A robot's load deck is a 6061 plate, 700 x 510 x 12 mm with 30 mm corners. When lowered, its underside hangs 35 mm above the body's top cover, a gap that invites fingers and loose straps. Two identical parts are to close most of it all the way round. The deck also turns, so at least 10 mm must stay free above the cover. The part is welded under the plate's edge and the joint has to vanish under paint. It carries no load. Two per robot make 400 a year.

The skirt is a strip 23 mm high, which leaves 12 mm above the cover. It follows the plate's outline exactly, so the weld can be ground flush and painted over.

One hazard stays. As the deck comes down, the skirt's edge closes to 12 mm above the cover, and a finger needs 25 mm not to be crushed (ISO 13854). A shorter skirt is no cure: with 25 mm left free it would close only 10 of the 35 mm. The robot must therefore lower its deck only while nobody is within reach.

I use 3 mm 5052. It rolls to a 30 mm corner without cracking, and it welds to the 6061 plate. At 3 mm it survives grinding and the odd knock.

Splitting the ring at the middle of each end gives two equal pieces of about 1,180 mm developed length, each with only two rolled corners. A closed ring would have four, and every error in them would add up at the last joint. Here both joints lie on straight runs, where they are easy to align and grind.

The lower edge is plain, so the strip keeps its full 23 mm all the way round. Nothing in the brief needs a notch there, and one only 17 mm high would leave 29 mm open above the cover instead of 12, enough for fingers and straps.

The model, in CadQuery:

```python
"""Deck skirt."""

import cadquery as cq

DECK_L = 700
DECK_W = 510
DECK_H = 35
DECK_R = 30
DECK_T, SKIRT_T = 12, 3


def make_deck_skirt():
    """One side with half of each end; the weld to the deck is ground flush. z = 0 is the lower edge, 12 mm above the cover when the deck is down."""
    height = DECK_H - DECK_T
    inner = (
        cq.Workplane("XY", origin=(0, -DECK_W / 2 + SKIRT_T, 0))
        .box(DECK_L - 2 * SKIRT_T, DECK_W / 2 - SKIRT_T, height, centered=(True, False, False))
        .faces("<Y")
        .edges("|Z")
        .fillet(DECK_R - SKIRT_T)
    )
    skirt = (
        cq.Workplane("XY", origin=(0, -DECK_W / 2, 0))
        .box(DECK_L, DECK_W / 2, height, centered=(True, False, False))
        .faces("<Y")
        .edges("|Z")
        .fillet(DECK_R)
        .cut(inner)
    )
    return skirt


result = make_deck_skirt()
```
